Please design the outer cover of a robot's front column. Heights are from the floor, reach is forward from the robot's centre.

The column's inner lining bows: reach 131 at height 528, 187 at 609, 200 at 721, 201 at 902, 191 at 1011. Frame bars at x 45 to 55, each side, stand out to 24 beyond that line down to height 603, and from there run straight to reach 181 at height 525. The cover is held at six pads, 14 mm square, at x ±92 and heights 695, 928 and 1030. Their ends are 17.9 beyond the line and slope back 12.4° toward the sides.

At the top it meets a roof cover at height 1056, 242 wide with a reach of 213. At the foot it stands over an oval bowl's rim at 522, reach 206, and should be 268 wide there. A face housing, where it meets the cover, hides x ±80 from height 1003 up. Behind it a 74 mm wide camera and two pillars at x ±60, height 1026, must pass through. Guests see and touch this part. 300 a year.

A tall, smooth, visible cover at 300 a year is a job for vacuum forming, here in white ABS with a 3 mm wall. Injection would need a tool over half a metre long.

Above height 660 the outside follows the lining's bow at 31 mm distance, so the column looks equally deep there. In plan it is crowned, which stiffens the sheet and matches the slope of the pads. The inside lies 28 mm out at the middle and falls to about 24.5 at the bars' outer corners, so it just clears them. Below height 603, where the bars leave the lining's line, the gap widens: at height 525 the inside has a reach of about 194 at those corners, and the bars 181.

The side walls run back with 1.5° of draft, so the part comes off its tool, and are then routed to the lining's line. Toward the foot the cover swells from 242 to 268 mm wide to run into the bowl. It stops 0.8 mm short of bowl and roof, which leaves even seams. At the top a notch 140 mm wide, reaching down to height 1010, lets camera and pillars through, and the face housing hides it.

The part in CadQuery (millimetres):

```python
"""Front skin. The origin is on the floor at the robot's centre, and forward is -y.

The loop is the lining, which runs on over the top and down the rear. The collar is the bowl, the hood the roof cover and the pod the face housing.
"""

import math
import cadquery as cq

WALL = 3  # formed shells
SEAM = 0.8
COLLAR_TOP = 522
COLLAR_RIM = (175, 206)
COLLAR_END_R = 158
LOOP_TOP = 1169
LOOP = [(60, 120, 78), (64, 380, 87), (50, 1550, 93.7), (50, 350, 104), (5.5, 124, 143), (12, 0, 143)]
COLUMN_HALF, COLUMN_DEPTH, CROWN_R, EDGE_R = 121, 31, 430, 8
HOOD_SEAM = 1056
SKIN_DRAFT = 1.5
FOOT_BLEND_Z, FLARE_Z, FLARE = 660, 585, 13  # the column swells into the collar
LINER_GAP = 0.2
SKIN_BACK = -109  # the return walls are formed so far back, and then trimmed to the loop
POD_NOTCH = (140, 46)
SKIN_BOTTOM, SKIN_TOP = COLLAR_TOP + SEAM, HOOD_SEAM - SEAM


def sin(degrees):
    return math.sin(math.radians(degrees))


def cos(degrees):
    return math.cos(math.radians(degrees))


def tan(degrees):
    return math.tan(math.radians(degrees))


def loop_nodes(out=0):
    """(y, z, heading) at the ends of the loop's flats and arcs, so far outside its inner face."""
    y, z, heading = 0, LOOP_TOP + out, 0
    nodes = [(y, z, heading)]
    for flat, radius, reached in LOOP:
        y, z = y - flat * cos(heading), z - flat * sin(heading)
        nodes.append((y, z, heading))
        if radius:
            y, z, heading = y - (radius + out) * (sin(reached) - sin(heading)), z + (radius + out) * (cos(reached) - cos(heading)), reached
            nodes.append((y, z, heading))
    return nodes


def loop_at(z, out=0):
    """Distance from the middle, and heading, where that outline passes a height."""
    nodes = loop_nodes(out)
    k = next(k for k in range(1, len(nodes) - 1) if nodes[k + 1][1] <= z or k == len(nodes) - 2)
    y0, z0, heading = nodes[k]
    if k % 2 == 0:
        return -y0 + (z0 - z) / tan(heading), heading
    radius = LOOP[k // 2][1] + out
    reached = math.degrees(math.acos(cos(heading) - (z0 - z) / radius))
    return -y0 + radius * (sin(reached) - sin(heading)), reached


def between(low, high):
    """All between two heights."""
    return cq.Workplane("XY").workplane(offset=low).rect(800, 800).extrude(high - low)


def column_row(z):
    """Half width, depth at the middle and radius in plan of the column at a height."""
    depth, heading = loop_at(max(z, FOOT_BLEND_Z), COLUMN_DEPTH)
    radius = CROWN_R * sin(heading)
    if z < FOOT_BLEND_Z:
        run = FOOT_BLEND_Z - COLLAR_TOP
        t = (FOOT_BLEND_Z - z) / run
        depth += run * t / tan(heading) + (COLLAR_RIM[1] - depth - run / tan(heading)) * t**3
        radius = 1 / (1 / radius + (1 / COLLAR_END_R - 1 / radius) * t**2)
    return COLUMN_HALF + FLARE * max(0, (FLARE_Z - z) / (FLARE_Z - COLLAR_TOP)) ** 3, depth, radius


def column_section(z, wall):
    """The column in plan: a crown, two round edges and two return walls."""
    (half, depth, radius), (half2, depth2, radius2) = column_row(z), column_row(z + 0.1)
    x = half - 2 * EDGE_R
    drop, drop2 = (r - math.sqrt(r * r - x * x) for r in (radius, radius2))
    across = cq.Vector(x, drop - radius) * (1 / radius)
    at_edge = cq.Vector(x, drop - depth) - across * (wall * math.hypot(1, (drop2 - depth2 - drop + depth) * 10 * across.y))
    depth -= wall * math.hypot(1, (depth2 - depth) * 10)
    half -= wall * math.hypot(1, (half2 - half) * 10)
    radius = (at_edge.x**2 + (depth + at_edge.y) ** 2) / (2 * (depth + at_edge.y))
    corner, back = EDGE_R - wall, SKIN_BACK
    centre = cq.Vector(half - corner, radius - depth - math.sqrt((radius - corner) ** 2 - (half - corner) ** 2))
    a = centre + (centre - cq.Vector(0, radius - depth)).normalized() * corner
    b = centre + cq.Vector(cos(SKIN_DRAFT), -sin(SKIN_DRAFT)) * corner
    m = centre + ((a + b) * 0.5 - centre).normalized() * corner
    c = cq.Vector(b.x + (back - b.y) * tan(SKIN_DRAFT), back)
    a2, m2, b2, c2 = (cq.Vector(-p.x, p.y) for p in (a, m, b, c))
    arc, line = cq.Edge.makeThreePointArc, cq.Edge.makeLine
    edges = [arc(a2, cq.Vector(0, -depth), a), arc(a, m, b), line(b, c), line(c, c2), line(c2, b2), arc(b2, m2, a2)]
    return cq.Wire.assembleEdges(edges).moved(cq.Location(cq.Vector(0, 0, z)))


def column_body(wall=0):
    low, high, count = SKIN_BOTTOM - 5 - wall / 3, SKIN_TOP + 5 + wall / 3, 32
    sections = [column_section(low + (high - low) * sin(90 * k / count) ** 2, wall) for k in range(count + 1)]
    return cq.Workplane(obj=cq.Solid.makeLoft(sections))


def opening():
    """The front half of the way through the loop, from side to side."""
    nodes = loop_nodes(LINER_GAP)
    way = cq.Workplane("YZ").moveTo(*nodes[0][:2])
    for a, b in zip(nodes, nodes[1:]):
        way = way.lineTo(*b[:2]) if a[2] == b[2] else way.tangentArcPoint(b[:2], relative=False)
    y, z, heading = nodes[-1]
    past = (y - 20 * cos(heading), z - 20 * sin(heading))
    return way.lineTo(*past).lineTo(0, past[1]).close().extrude(200, both=True)


def column_skin():
    return (
        column_body()
        .intersect(between(SKIN_BOTTOM, SKIN_TOP))
        .cut(opening())
        .cut(column_body(WALL))
    )


def pod_notch():
    """Behind the face pod, seen from the front."""
    return (
        cq.Workplane("XZ")
        .center(0, HOOD_SEAM)
        .rect(POD_NOTCH[0], 2 * POD_NOTCH[1])
        .extrude(300)
        .edges("|Y")
        .fillet(8)
    )


result = column_skin().cut(pod_notch())
```
